- Carries a washable cloth on a window robot's drive wheel. It goes on by hand, and must seat fully or fall off.
- Datum: the glass and the disc's axis.
- Cloth: 145 mm across, 4 mm thick; its elastic hem closes to 102 mm, 12 to 16 mm above the glass.
- Wheel: 98 mm rim, underside at 6.6 mm; twelve spokes, 1.6 mm thick, their undersides level with the rim's; six lugs, 5 mm wide, 60° apart, each in line with a spoke, reaching radius 50.7, their points at 8.6 mm. A round rib inside the rim swells to radius 43 only near its top, at 13 mm.
- The robot's underside is at 18 mm.
- 2.8 kPa of vacuum comes through the wheel and should act on a circle of at least 110 mm. Air must not leak in between ring and wheel.
- Torque up to 2 N m; water and cleaner.
- 100,000 a year.

Polypropylene stands the cleaner and lets catches bend often, so the ring is one moulding, 137 mm across.

Only a land from radius 57.5 to 64.5 presses the cloth. Further in, the ring stays 1 mm clear, and the vacuum spreads out to that land. The wheel's rim shuts on a flat seat all round.

Twelve slots, 5.3 mm wide with 18 mm mouths, guide the lugs in at any 30° step. At 2 N m each of the six lugs pushes with about 7 N. Six catches hook 0.5 mm over the wheel's rib, which strains them by about 2%. If the ring comes up midway between two steps, the catches meet the spokes' undersides before the lugs reach the ring's top: it hangs 8.8 mm low, the catches miss the swell and the ring drops. Their sloped tips let a hand peel it off.

Twenty-four ribs bite 0.6 mm into the hem, so the cloth turns with the ring.

The model, in build123d:

```python
"""Pad ring. The wheel's rim shuts on its seat all round. Six catches stand inside that seat, and the ribs bite into the pad's hem.
There is a slot with a wide mouth for every one of the wheel's spokes. Only the outer land presses the cloth, so that the vacuum reaches out to it."""

import math
from build123d import *

DRAFT = 0.7
PAD_D, PAD_T, PAD_H = 145, 4, 16
RIB_T = 1.2
WHEEL_R = 49
WHEEL_Z = 6.6
WHEEL_STEP_Z = 13
SPOKES = 12
CATCHES = 6
CATCH_R = 43
CATCH_W = 7
CATCH_T = 1.4
CATCH_DEPTH = 0.5
LUG_W = 5
LUG_Z = 8.6
SLOT_W, SLOT_TOP_Z, SLOT_MOUTH_W = LUG_W + 0.3, 12.4, 18
RING_RIBS, RING_T, RING_COLLAR_R, RING_TOP_Z, RING_LAND_R, SEAT_T, HEM_BITE = 24, 1.8, 50.9, 15.4, 57.5, 1.6, 0.6
CUT = Mode.SUBTRACT


def lean(height, angle=DRAFT):
    return abs(height) * math.tan(math.radians(angle))


def polar(r, angle):
    return r * math.cos(math.radians(angle)), r * math.sin(math.radians(angle))


def section(points, plane=Plane.XZ):
    """A closed outline; a third number rounds that corner."""
    with BuildSketch(plane) as sketch:
        Polygon(*[p[:2] for p in points], align=None)
        for p in points:
            if len(p) > 2:
                fillet(sketch.vertices().sort_by_distance((*p[:2], 0))[0], p[2])
    return sketch.sketch


def rib(x0, x1, y0, y1, root, tip, draft=DRAFT):
    """A drafted block, with these sizes at its tip."""
    more = math.copysign(lean(tip - root, draft), draft)
    corners = lambda g, z: [(x0 - g, y0 - g, z), (x1 + g, y0 - g, z), (x1 + g, y1 + g, z), (x0 - g, y1 + g, z)]
    return Solid.make_loft([Wire.make_polygon(corners(more, root)), Wire.make_polygon(corners(0, tip))], ruled=True)


def around(shape, count, start=0):
    return [shape.rotate(Axis.Z, start + 360 * k / count) for k in range(count)]


SEAT_R, CATCH_TIP_Z = CATCH_R + 0.7, WHEEL_STEP_Z + 1.2

r, c, step, web = WHEEL_R, CATCH_R, WHEEL_STEP_Z, PAD_T + RING_T
edge, span, tip = PAD_D / 2 - PAD_H / 2, math.degrees(CATCH_W / CATCH_R), CATCH_R - CATCH_DEPTH
with BuildPart() as catch:
    revolve(section([(c + 0.35, WHEEL_Z - SEAT_T), (c + 0.25, step - 0.2), (tip, step + 0.75), (tip, CATCH_TIP_Z), (c + 0.3, RING_TOP_Z), (c + CATCH_T, RING_TOP_Z),
                     (c + CATCH_T + 0.4, WHEEL_Z - SEAT_T)]), Axis.Z, span)
half = [(SLOT_W / 2 - 0.1, LUG_Z - 0.4), (SLOT_W / 2, SLOT_TOP_Z), (SLOT_MOUTH_W / 2, RING_TOP_Z + 0.1)]
with BuildPart() as slot:
    extrude(section([(s * y, z) for s in (1, -1) for y, z in half[::s]], Plane.YZ.offset(r - 2)), amount=5, dir=(1, 0, 0))
with BuildPart() as ring:
    with BuildSketch(Plane.XZ):
        with BuildLine():
            x, z = polar(PAD_H / 2 - PAD_T, 72)
            Polyline((edge + x, PAD_H / 2 + z), (edge + x - 0.2, web), (RING_LAND_R + 1.2, web), (RING_LAND_R, WHEEL_Z + 0.1), (RING_COLLAR_R, WHEEL_Z + 0.1), (RING_COLLAR_R - 0.15, RING_TOP_Z),
                     (r + 0.8, RING_TOP_Z), (r + 0.35, RING_TOP_Z - 0.8), (r + 0.2, WHEEL_Z), (SEAT_R, WHEEL_Z), (SEAT_R, WHEEL_Z - SEAT_T), (RING_LAND_R - 0.6, WHEEL_Z - SEAT_T),
                     (RING_LAND_R, PAD_T), (edge, PAD_T))
            ThreePointArc((edge, PAD_T), (PAD_D / 2 - PAD_T, PAD_H / 2), (edge + x, PAD_H / 2 + z))
        make_face()
    revolve(axis=Axis.Z)
    add(around(rib(RING_COLLAR_R - 0.6, edge + 1.4, -RIB_T / 2, RIB_T / 2, web - 0.5, PAD_H - PAD_T - 1), RING_RIBS, 180 / RING_RIBS))
    add(around(rib(RING_COLLAR_R + 5, edge - 1, -RIB_T / 2 + 0.1, RIB_T / 2 - 0.1, PAD_H - PAD_T - 1.5, PAD_H - PAD_T + HEM_BITE), RING_RIBS, 180 / RING_RIBS))
    add(around(catch.part, CATCHES, 180 / SPOKES - span / 2))
    add(around(slot.part, SPOKES), mode=CUT)

result = ring.part
```
